A two-stage cold head needs the tube for its first, larger cylinder. One end is at room temperature, the other at about 80 K, and any heat that creeps along it is lost cooling: the stage lifts an estimated 30 W, and its whole load, this leak included, should be about 21 W.

Measure from the warm end. It sits in a stainless flange, held over 8 mm. The cold end stands in a copper heat station, whose sleeve surrounds the last 46.5 mm. The socket floors are 143 mm apart, and both sockets will be bored 0.1 mm larger than your outside diameter. Both joints must be tight against helium inside and 1e-8 mbar outside.

A displacer with a PTFE seal slides in it, 25 mm of stroke at 72 strokes a minute, for 12,000 hours between overhauls. The seal is made for a 58 mm bore.

Helium pressure swings between 7 and 21 bar; the relief valve opens at 26. We build 400 heads a year.

Pressure asks for a thick wall and heat for a thin one. With the 58 mm bore given, I settle on 1 mm.

- Hoop stress at 26 bar: 2.6 x 29 / 1 = 75 MPa, well below the roughly 200 MPa at which annealed 304 yields.
- Heat: between flange and copper sleeve 88 mm of tube is free. It leaks 27 W/cm x 1.85 cm² / 8.8 cm = 5.7 W.

A 2 mm wall would leak about twice that and use up most of the stage's reserve. At 0.5 mm the stress would be 150 MPa, only a quarter below yield.

Stainless 304 conducts poorly for a metal, stays tough at 80 K and can be vacuum brazed to steel and copper. Drawn tube has the even wall this needs and is sawn to 143 mm, the distance between the socket floors.

Brazing heat can distort so thin a tube. It therefore starts with a slightly smaller bore and is honed to 58 mm afterwards, which also gives the seal a smooth track.

The model, in FreeCAD:

```python
"""First stage tube."""

import FreeCAD as App
import Part
from FreeCAD import Vector

WARM_Z = 398
BORE_1 = 58
TUBE_WALL = 1
STATION_1_Z = 250
STATION_FLOOR = 10
TUBE_1_SOCKET = 5
TUBE_1_L = WARM_Z + TUBE_1_SOCKET - STATION_1_Z - STATION_FLOOR


def make_ring(outer, inner, length):
    disc = Part.makeCylinder(outer / 2, length)
    bore = Part.makeCylinder(inner / 2, length)
    return disc.cut(bore)


result = make_ring(BORE_1 + 2 * TUBE_WALL, BORE_1, TUBE_1_L)
Part.show(result)
```
